Under the alternator of our generator set lies a folded steel foot that rests on two rubber mounts. In the middle it is shallow, because the round frame dips into it: only 39 mm remains between the frame and the foot's underside. I want it stiffer there.

Use the foot's underside, midway between the mounts, as datum. The sole is 9.53 mm mild steel, 160 mm wide along the shaft. The mounts stand 228 mm to each side, are 110 mm across and 60 mm high under load, and rest on a flat bearer. Their stops let the foot move 3 mm up and down and 2.5 mm sideways. Each carries about 310 kg, so 3 kN.

Nothing else occupies the space between the mounts. One is needed per set, 300 a year.

The foot can't grow upward, since the frame is there, so the stiffness has to come from below. A single upright plate on the centre line between the mounts does it. It adds 50 mm of depth to a section that has 39.

The plate is 330 mm long. Its ends stop 228 - 55 - 165 = 8 mm short of the mounts, so nearly the whole free span is stiffened and the mounts can still be fitted.

Below it 60 - 50 = 10 mm is left to the bearer. When a mount drops onto its stop, 7 mm remains. A plate of the full 60 mm would touch the bearer and carry vibration past the rubber.

It is S235, 6.35 mm thick, cut by laser and welded along its top edge to the sole. The two lower corners are rounded to 8 mm.

The part in FreeCAD (millimetres):

```python
"""Foot web. Stiffens the foot between the mounts."""

import FreeCAD as App
import Part
from FreeCAD import Vector

RIB_T = 6.35
MOUNT_Y = 228
MOUNT_D = 110
MOUNT_H = 60

half = MOUNT_Y - MOUNT_D / 2 - 8
bottom = 10 - MOUNT_H

web = Part.makeBox(RIB_T, 2 * half, -bottom, Vector(-RIB_T / 2, -half, bottom))
corners = [
    e for e in web.Edges
    if abs(e.CenterOfMass.z - bottom) < 0.01 and abs(abs(e.CenterOfMass.y) - half) < 0.01
]
web = web.makeFillet(8, corners)

result = web
Part.show(result)
```
